This lever passes the drive to the thumb of an artificial hand, through a spring that lets the thumb yield. Thirteen a year.

The axis is z. Zero is the lower end of a bronze bush, 7 mm outside and 13.25 mm long, which is fixed in your piece and turns on a post. A second lever turns on the bush from z = 0 to 5 mm.

- The thumb rod's fork has a 2 mm gap centred at z = 12.3 mm and a 3 mm screw at x = -9.5, y = 0. It loads the piece with up to 185 N. Below the gap the fork reaches down to z = 9.9 mm, and the screw's head, 5 mm across, to z = 8.3 mm.
- A compression spring, 9 mm outside and 5.4 mm inside, lies along y at z = 3.3 mm. Its end bears on your piece at x = -10, y = -5.8 mm, pushing toward +y with 102 to 255 N and swinging sideways as the second lever turns.
- A 3 mm steel pin, fixed in your piece at x = -0.5, y = -7.3 mm, reaches down into a slot of the second lever.

Keep it light. Damp air.

Fork, pin and spring act at three heights, so the piece is a hub with arms on different levels. It is milled from 7075-T6 and anodised, which keeps a solid shape like this light.

The hub is 9.5 mm across and stands from z = 5.1 to 13.25 mm, which clears the second lever by 0.1 mm. Its 7 mm bore grips the bush.

At the top a 1.9 mm thick arm enters the fork's 2 mm gap, with a 3.03 mm hole for the screw. Lower down, a 4.2 mm web holds the steel pin in a hole 0.02 mm under size.

A 3 mm thick wall hangs from the web and carries the spring. Its tongue, 3 mm wide and 3 mm high, reaches 1.8 mm into the 5.4 mm coil. The spring rocks on the wall's rounded outer end as the other lever turns, and the tongue keeps it from slipping off.

The model, in CadQuery:

```python
"""Bell crank. The relief spring rocks on the rounded end of its lug.
z = 0 is the hub's underside, 5.1 mm above the brief's zero. The constants ending in _Z are heights from a level 12.2 mm below the brief's zero."""

import math
import cadquery as cq

RUN, TIGHT = 0.03, 0.02  # a hole that runs on a dowel is reamed so much over, one that holds it so much under
LEVER_SHEET = 1.9
LAYER = 2
TRAIN_Z = 11.15
BELL_Z = 24.5
DOWEL = 3
POST_BUSH = (7, 10)
HUB_D = 9.5
BELL_OUT = (9.5, 180)
RELIEF_SEAT = -10 - 5.8j
RELIEF_Z = 15.5
RELIEF_HUB = (10, 5)
RELIEF_PIN = (7.3, -94)
SEAT_WALL = 3
SEAT_HEIGHT = 7.8
SPRING_TONGUE = 3
BELL_WEB_Z = 21.5
FORK_EYE = 2.8


def xy(p):
    return p.real, p.imag


def turn(degrees):
    return complex(math.cos(math.radians(degrees)), math.sin(math.radians(degrees)))


def bar(z0, z1, *discs):
    """A lever from z0 to z1: discs (centre, radius), each joined to the next by its tangents."""
    body = cq.Workplane("XY", origin=(0, 0, z0))
    for (a, ra), (b, rb) in zip(discs, discs[1:]):
        along = (b - a) / abs(b - a)
        angle = math.degrees(math.acos((ra - rb) / abs(b - a)))
        right, left = along * turn(-angle), along * turn(angle)
        body = (
            body.moveTo(*xy(a + ra * right))
            .lineTo(*xy(b + rb * right))
            .threePointArc(xy(b + rb * along), xy(b + rb * left))
            .lineTo(*xy(a + ra * left))
            .threePointArc(xy(a - ra * along), xy(a + ra * right))
            .close()
            .extrude(z1 - z0)
        )
    return body


def upright(centre, d, z0, z1):
    return cq.Workplane("XY", origin=(*xy(centre), z0)).circle(d / 2).extrude(z1 - z0)


BELL_BOTTOM, BELL_TOP = TRAIN_Z + LAYER / 2 + 0.05, BELL_Z + LEVER_SHEET / 2


def arm(length, angle):
    return length * turn(angle)


BELL_FOOT = BELL_BOTTOM + RELIEF_HUB[1] + 0.1  # the underside of the bell crank's hub


def spring_seat(face, back, reach, low, high, zero):
    """A wall for the relief spring, with a tongue that enters its end. It stands behind face, and reaches so far to the outside and inside."""
    middle = face + back * SEAT_WALL / 2
    wall = bar(low - zero, high - zero, (middle - reach[0], SEAT_WALL / 2), (middle + reach[1], SEAT_WALL / 2))
    tongue = bar(
        RELIEF_Z - zero - SPRING_TONGUE / 2,
        RELIEF_Z - zero + SPRING_TONGUE / 2,
        (face + back, SPRING_TONGUE / 2),
        (face - 0.3 * back, SPRING_TONGUE / 2),
    )
    return wall.union(tongue)


high, pin, lug = BELL_TOP - BELL_FOOT, arm(*RELIEF_PIN), RELIEF_SEAT + SEAT_WALL / 2 * 1j
web_top = BELL_WEB_Z - BELL_FOOT

web = (
    bar(0, web_top, (lug + 3, SEAT_WALL / 2), (0j, HUB_D / 2 - 0.8), (pin, 2.7))
    .union(bar(0, web_top, (lug + 2, SEAT_WALL / 2), (lug.imag * 1j, SEAT_WALL / 2)))
    .cut(upright(pin, DOWEL - TIGHT, 0, web_top))
)
seat = spring_seat(RELIEF_SEAT, 1j, (0.5, 2.7), RELIEF_Z - SEAT_HEIGHT / 2, BELL_WEB_Z, BELL_FOOT)
lever = bar(high - LEVER_SHEET, high, (1j, 3.3), (arm(*BELL_OUT), FORK_EYE)).cut(
    upright(arm(*BELL_OUT), DOWEL + RUN, high - LEVER_SHEET, high)
)

result = (
    upright(0j, HUB_D, 0, high)
    .union(web)
    .union(seat)
    .union(lever)
    .cut(upright(0j, POST_BUSH[0], 0, high))
)
```
